The two long walls of a pool cleaner's polypropylene dirt basket let water out through eight windows each, and something in them must hold back grains of 0.2 mm. The windows fill a field 212 mm wide, from 13 to 115 mm up the wall, with 5 mm bars between them; the wall's inner face is flat over a width of 224 mm and from 3 to 126 mm up. When clogged it sees 0.03 bar from inside. The owner hoses it out after every run, so its edges must not lift or trap dirt, and 40,000 are needed a year.

A flat polyester filter cloth with 180 micron openings stops 0.2 mm grains. It is 0.3 mm thick. Polyester melts above the temperature at which polypropylene is moulded, so the cloth can lie on the core while the basket is moulded over it. That grips every edge and bar without glue or a separate frame.

The panel is 222 x 112 mm, which gives the plastic 5 mm to hold all round the window field and still stays on the flat part of the wall. It begins 8 mm up. The corners have a 3 mm radius.

The bars support the cloth between windows of about 49 x 48 mm, where 0.03 bar makes 7 N. Die cutting gives the outline in one stroke.

CAD program (CadQuery, mm):

```python
"""Long mesh."""

import cadquery as cq

BASKET_WIDTH = 244
BASKET_R = 10
MESH_THICK = 0.3
MESH_LEVELS = (8, 120)

width = BASKET_WIDTH - 2 * BASKET_R - 2

result = (
    cq.Workplane("XY")
    .center(0, sum(MESH_LEVELS) / 2)
    .rect(width, MESH_LEVELS[1] - MESH_LEVELS[0])
    .extrude(MESH_THICK)
    .edges("|Z")
    .fillet(3)
)
```
